Each table of our screwdriving robot runs over a long channel-shaped bed under a sheet cover. This part closes the bed's end and carries the cover. There are two beds, so 1,200 a year, and one shape should serve front and rear.

Take the bed's floor as z 0 and its centre line as y 0. The side walls stand 103 mm apart and 22 mm high. Each has a countersunk M3 hole at z 13, 6 mm from the bed's end. The cover's underside is at z 36.

At the front, the cover bends down over the end face with a 1 mm inside radius, and has M4 clearance holes at y ±36, z 17. At the rear it is flat, with M4 clearance holes at y ±46, 6 mm from the bed's end.

Someone may lean a hand on the cover, say 100 N. Indoor use.

The block joins three faces with screws from three directions, so it is a small solid milled from 6061-T6 and tumbled, with no coating.

It is 102.9 mm wide, which leaves 0.05 mm a side between the walls, and 36 mm high, so that the cover lies on it. At 12 mm thick, the M3 side threads and the M4 top threads sit on its middle plane, 6 mm from the bed's end, where the holes of bed and cover are.

One shape serves both ends because it has both sets of M4 threads: two through the face at y ±36 for the front flange, and two in the top at y ±46 for the flat rear end. Each place uses one pair. That costs two spare threads and saves a second part.

A 1.5 x 1.5 mm rebate along one top edge makes room for the inside of the cover's bend. Without it the 1 mm radius would ride on the corner and hold the cover up.

The part in FreeCAD (millimetres):

```python
"""Y end block."""

import FreeCAD as App
import Part
from FreeCAD import Vector

PITCH = {3: 0.5, 4: 0.7, 5: 0.8, 6: 1.0, 8: 1.25}
WEB = 6
Y_BED_W = 114
Y_TOP = 44
Y_COVER_T = 2
Y_END_SEAT = (19, 103)
Y_END_T, Y_FRONT_SCREWS, Y_TOP_SCREWS, Y_SIDE_SCREW_Z = 12, (36, 23), 46, 19
X, Y, Z = Vector(1, 0, 0), Vector(0, 1, 0), Vector(0, 0, 1)


def tapped(m, depth, point, way):
    """Blind threads, with the tap drill running 2.5 pitches further."""
    core, floor = round(m - PITCH[m], 1), depth + 2.5 * PITCH[m]
    thread = Part.makeCylinder(m / 2, depth, point, way)
    drill = Part.makeCylinder(core / 2, floor - depth, point + way * depth, way)
    tip = Part.makeCone(core / 2, 0, 0.18 * core, point + way * floor, way)
    return thread.fuse([drill, tip])


half, top = (Y_END_SEAT[1] - 0.1) / 2, Y_TOP - WEB - Y_COVER_T
end = Part.makeBox(Y_END_T, 2 * half, top, Vector(-Y_END_T / 2, -half, 0))
end = end.makeFillet(1, [e for e in end.Edges if abs(e.BoundBox.XLength - Y_END_T) < 0.01])

# room for the cover's bend
end = end.cut(Part.makeBox(1.5 + Y_END_T / 2, Y_BED_W, 1.5, Vector(-Y_END_T, -Y_BED_W / 2, top - 1.5)))

for s in (-1, 1):
    front = Vector(-Y_END_T / 2, s * Y_FRONT_SCREWS[0], Y_FRONT_SCREWS[1] - WEB)
    end = end.cut(Part.makeCylinder(4 / 2, Y_END_T, front, X))
    end = end.cut(tapped(4, 9, Vector(0, s * Y_TOP_SCREWS, top), Z * -1))
    end = end.cut(tapped(3, 7.5, Vector(0, s * half, Y_SIDE_SCREW_Z - WEB), Y * -s))

result = end
Part.show(result)
```
